On an infeed bed, steel channels 25 mm wide and 20 mm high drop into a pocket and must be pushed across to a fence. This part is the pusher on the end of an air cylinder's rod. Measured from the fence, the pocket's front wall is at 36.5 mm and the inner end of the rod's thread, drawn back, at 79.5 mm. The rod is 10 mm thick, ends without a shoulder in an M10x1.25 thread 22 mm long and points at the middle of the channel's height. It moves up to 25 mm and pushes with 290 N. When drawn back, nothing may stand in the pocket. A bracket lies 20 mm below the rod's axis. One a year is enough; bars rub along it.

This is a short round pusher, cut from 14 mm bright C45 bar, faced and tapped in the lathe. C45 stands rubbing bars better than mild steel would.

Length is the size that matters. At 42 mm, the face rests 79.5 - 42 = 37.5 mm from the fence, 1 mm behind the pocket's wall, so a falling bar cannot catch on it. It meets the 25 mm channel after 12.5 mm and has 12.5 mm of stroke in hand.

The 14 mm face stays within the channel's 20 mm side and presses with 290/154 = 1.9 N/mm², too little to mark it. The M10x1.25 thread is 25 mm deep, 3 mm more than the rod's, so the jaw runs up to the end of the rod's thread and doesn't stop on its tip. The rod has no shoulder to tighten the jaw against, so medium threadlocker holds it. The pusher is round, so it works at any angle and needs no guide against turning.

The model, in OpenSCAD:

```openscad
// Gate jaw: the pusher. Its origin is on the axis at the threaded end, 79.5 mm from the fence when drawn back; -z points to the fence.

$fn = 96;
eps = 0.01;

// the air cylinder's rod: its M10x1.25 thread starts 28 from the cylinder's face and is 22 long
ROD_D = 10;
ROD_PITCH = 1.25;
ROD_OUT = 28;
ROD_THREAD = 22;
JAW_D = 14;
GATE_REACH = 95;
GATE_FACE = 25;

// A hole down from z = 0.
module hole(d, depth) {
    translate([0, 0, -depth])
        cylinder(d = d, h = depth + eps);
}

// Blind thread down from z = 0, drilled three pitches deeper.
module tapped(m, depth, pitch) {
    hole(m, depth);
    hole(m - pitch, depth + 3 * pitch);
}

module jaw(reach) {
    length = reach - ROD_OUT;
    difference() {
        translate([0, 0, -length])
            cylinder(d = JAW_D, h = length);
        tapped(ROD_D, ROD_THREAD + 3, ROD_PITCH);
    }
}

jaw(GATE_REACH - GATE_FACE);
```
